A wafer cassette has two upright side walls, 219 mm deep. This part ties them together at the top and takes the pull of the carrying handle. Positions are from the part's centre, x across, y to the rear.

- The walls have facing grooves 5.06 mm wide and 4.8 mm deep, their bottoms 206.4 mm apart. The part sets that distance.
- M2.5 screws come through the walls at y ±26 and ±78 and reach 4.8 mm past the groove bottoms.
- Two handle clips, 1.2 mm thick, sit on top. Their M3 x 6 screws stand at x ±16, y ±71.8 and must not stick out noticeably below.
- Two upright rods end here at x ±26, y 106, with spigots of 3.025 mm that enter 2.7 mm from below and stay loose.
- Proof load: 150 N upwards, shared by the clips.
- Cleanroom, washed in water and isopropanol. 1,500 a year.

The grooves suggest 4.76 mm plate, which leaves 0.3 mm for rolling tolerance and anodising. In 6061-T6 it is milled to 206.4 x 219 mm, then drilled, tapped and anodised.

The handle's pull bends it little. Across the middle 171 mm of depth remain between the end cut-outs, so the stress averages 150 × 206.4 / 4 / (171 × 4.76² / 6) = 12 MPa.

The clip screws are tapped straight through: 4.76 mm is 1.6 diameters of thread, and a 6 mm screw through a 1.2 mm clip ends flush. The edge holes are threaded 8.5 mm deep and drilled to 10.5 mm, so that the tap has room.

The rods' holes are 3.1 mm, loose on the spigots, so the plate drops over both rods at once. They lie in the rear strip, which is 1.5 mm thinner, and its 3.26 mm still covers the spigots. The front has a matching strip. The cut-outs are 89 mm wide in front and 31 mm behind, with round corners for the cutter.

CAD program (FreeCAD, mm):

```python
"""Top plate."""

import FreeCAD as App
import Part
from FreeCAD import Vector

DEPTH = 219
FRONT, REAR = -DEPTH / 2, DEPTH / 2
SLOT_SPAN = 213.8  # frame slots for film frame 150: bottoms 1 to 2.5 wider than its flats
WALL_T, WEB_T = 12.7, 4.2  # a wall at head and foot, and behind the slots
WIDTH = SLOT_SPAN + 2 * WEB_T
PLATE_T, GROOVE_DEPTH = 4.76, 4.8  # 3/16 inch plate
SEAT_X = WALL_T - GROOVE_DEPTH
PLATE_W = WIDTH - 2 * SEAT_X
RELIEF_L, RELIEF_DEPTH, RELIEF_R = 25, 1.5, 12.7  # thinner strip at each end of the top plate
RELIEF_W = WIDTH - 2 * WALL_T
NOTCH_L, FRONT_NOTCH_W, REAR_NOTCH_W = 24, 89, 31
CORNER_R = 3.5
STOP_X, STOP_Y = 26, REAR - 3.5
STOPS = [(-STOP_X, STOP_Y), (STOP_X, STOP_Y)]
STOP_HOLE_D = 3.1
WALL_SCREW_D = 2.5
WALL_SCREW_PITCH = 0.45
TOP_SCREWS, TOP_SCREW_STEP = 4, 52
TOP_SCREW_Y = [(i - (TOP_SCREWS - 1) / 2) * TOP_SCREW_STEP for i in range(TOP_SCREWS)]
EDGE_THREAD_L, EDGE_DRILL_L = 8.5, 10.5
ROD_D = 5
ROD_BEND_R, HANDLE_SPAN = 1.5 * ROD_D, 112  # inside radius of one diameter, for bright-drawn wire
CLIP_W = 16
BEND_GAP = 0.3  # the clips stand past the bends, so that their loops bear on straight wire
CLIP_Y = HANDLE_SPAN / 2 + ROD_BEND_R + BEND_GAP + CLIP_W / 2
CLIP_HOLE_X = 16
CLIP_SCREW_D = 3
CLIP_SCREWS = [(x, y) for y in (-CLIP_Y, CLIP_Y) for x in (-CLIP_HOLE_X, CLIP_HOLE_X)]


def edge_holes(places):
    """Blind tapped holes in both side edges of a cross plate."""
    holes = []
    for side in (-1, 1):
        for y in places:
            mouth, inward = Vector(side * PLATE_W / 2, y, 0), Vector(-side, 0, 0)
            thread = Part.makeCylinder(WALL_SCREW_D / 2, EDGE_THREAD_L, mouth, inward)
            drill = Part.makeCylinder((WALL_SCREW_D - WALL_SCREW_PITCH) / 2, EDGE_DRILL_L, mouth, inward)
            holes.append(thread.fuse(drill).removeSplitter())
    return holes


def rounded_block(width, length, height, radius, y, z):
    """Block centred on (0, y) that stands on z, with rounded upright edges."""
    block = Part.makeBox(width, length, height, Vector(-width / 2, y - length / 2, z))
    upright = [e for e in block.Edges if e.BoundBox.ZLength > height / 2]
    return block.makeFillet(radius, upright)


def top_blank():
    blank = Part.makeBox(PLATE_W, DEPTH, PLATE_T, Vector(-PLATE_W / 2, FRONT, -PLATE_T / 2))
    for y, width in (FRONT, FRONT_NOTCH_W), (REAR, REAR_NOTCH_W):
        blank = blank.cut(rounded_block(width, 2 * NOTCH_L, PLATE_T, CORNER_R, y, -PLATE_T / 2))
    rear_corners = [
        e
        for e in blank.Edges
        if e.BoundBox.ZLength > PLATE_T / 2
        and abs(e.CenterOfMass.y - REAR) < 0.01
        and abs(abs(e.CenterOfMass.x) - REAR_NOTCH_W / 2) < 0.01
    ]
    return blank.makeFillet(CORNER_R, rear_corners)


plate = top_blank()
for y in (FRONT, REAR):
    plate = plate.cut(
        rounded_block(RELIEF_W, 2 * RELIEF_L, RELIEF_DEPTH, RELIEF_R, y, PLATE_T / 2 - RELIEF_DEPTH)
    )
for places, diameter in (CLIP_SCREWS, CLIP_SCREW_D), (STOPS, STOP_HOLE_D):
    for x, y in places:
        plate = plate.cut(Part.makeCylinder(diameter / 2, 2 * PLATE_T, Vector(x, y, -PLATE_T)))
for hole in edge_holes(TOP_SCREW_Y):
    plate = plate.cut(hole)

result = plate.removeSplitter()
Part.show(result)
```
